- Side member of a suction frame that a robot uses to lift steel blanks.
- Datum: the member's middle.
- Cross members, 50 mm wide and 100 mm deep, butt against one side at 375 and 1,150 mm each way. The inner two hold the frame to the robot.
- A flat strip, 34 mm wide and 2,330 mm long, lies along the face toward the blank and carries the suction cups.
- Between the strip's plane and the robot's mounting plate there are 100 mm.
- Load: bending of 0.4 kN m at the inner cross members, doubled when the arm brakes.
- Its mass counts against the robot's payload.
- 1,200 a year.

Beyond the inner cross members this rail is a 775 mm cantilever at each end, so it wants depth and little mass. A hollow 6063-T6 extrusion, 50 × 100 mm with 3 mm walls, stands on edge and fills the 100 mm available. Its section modulus is about 23 cm³, so the doubled 0.8 kN m makes 35 MPa. That leaves room for the strength that aluminium loses beside the welds to cross members and strip.

At 50 mm wide it gives the 34 mm strip a ledge on both sides for its welds. Two grooves, 10 mm wide and 4 mm deep, run along each deep side.

The rail is sawn to 2,350 mm, flush with the outer faces of the end members. The ends stay open, and their outer and inner edges are broken by 0.5 mm because people handle the frame there. With only the outer edges broken, fingers that reach into the opening would meet a sharp sawn edge. Between the two chamfers 2 mm of the 3 mm wall stays flat.

CAD program (build123d, mm):

```python
"""Long rail, drawn along Z from one end at z = 0, so its middle lies at z = 1175. X runs across its width, Y along its depth. Its ends lie open."""

import math
from functools import cache
from build123d import *

CUT = Mode.SUBTRACT
POINT = 0.3  # length of a 118 degree drill point, in diameters
EDGE_BREAK = 0.5  # on the outer and inner edges of the sawn ends


def outline(points):
    """A closed wire through corners (x, y) or (x, y, radius)."""
    turns = []
    for k, point in enumerate(points):
        here = Vector(point[:2])
        if len(point) < 3 or not point[2]:
            turns.append((here, None, here))
            continue
        back, on = ((Vector(points[i % len(points)][:2]) - here).normalized() for i in (k - 1, k + 1))
        half = math.acos(back.dot(on)) / 2
        reach = point[2] / math.tan(half)
        turns.append((here + back * reach, here + (back + on).normalized() * point[2] * (1 / math.sin(half) - 1), here + on * reach))
    edges = []
    for (start, middle, end), following in zip(turns, turns[1:] + turns[:1]):
        if middle is not None:
            edges.append(Edge.make_three_point_arc(start, middle, end))
        if (following[0] - end).length > 1e-6:
            edges.append(Edge.make_line(end, following[0]))
    return Wire(edges)


def sketch(shape, at=Plane.XY):
    return at * Face(shape if isinstance(shape, Wire) else outline(shape))


def pad(shape, z0, z1, at=Plane.XY, mode=Mode.ADD):
    """Extrudes an outline on a plane, from z0 to z1 above it."""
    extrude(sketch(shape, at.offset(z0)), amount=z1 - z0, dir=at.z_dir, mode=mode)


@cache
def hole_room(d, depth, tap, tap_depth, flat):
    thread = [(tap / 2, 0), (tap / 2, tap_depth), (d / 2, tap_depth)] if tap else [(d / 2, 0)]
    profile = [(0, 0), *thread, (d / 2, depth), (0, depth + (0 if flat else POINT * d))]
    return Solid.revolve(sketch(profile, Plane.XZ), 360, Axis.Z)


def drill(holes):
    add([Plane(hole.at, z_dir=hole.along) * hole_room(*hole[2:]) for hole in holes], mode=CUT)


def plate(shape, thickness, holes=(), windows=()):
    """A flat piece on z = 0."""
    with BuildPart() as piece:
        pad(shape, 0, thickness)
        for window in windows:
            pad(window, 0, thickness, mode=CUT)
        if holes:
            drill(holes)
    return piece.part


FRAME_LONG = 2350
RAIL_WIDE = 50
RAIL_DEEP = 100
RAIL_WALL = 3


def rail_section(wall=0):
    """The extrusion: a box with two grooves in each deep side."""
    x, y = RAIL_WIDE / 2 - wall, RAIL_DEEP / 2 - wall
    side = [(x, -y), *(p for at in (-22, 22) for p in ((x, at - 5 - wall), (x - 4, at - 5 - wall), (x - 4, at + 5 + wall), (x, at + 5 + wall))), (x, y)]
    return side + [(-u, -v) for u, v in side]


shape = rail_section()
thickness = FRAME_LONG
holes = ()
windows = [rail_section(RAIL_WALL)]

with BuildPart() as piece:
    add(plate(shape, thickness, windows=windows))
    ends = piece.faces().sort_by(Axis.Z)
    chamfer(ends[0].edges() + ends[-1].edges(), EDGE_BREAK)
    if holes:
        drill(holes)

result = piece.part
```
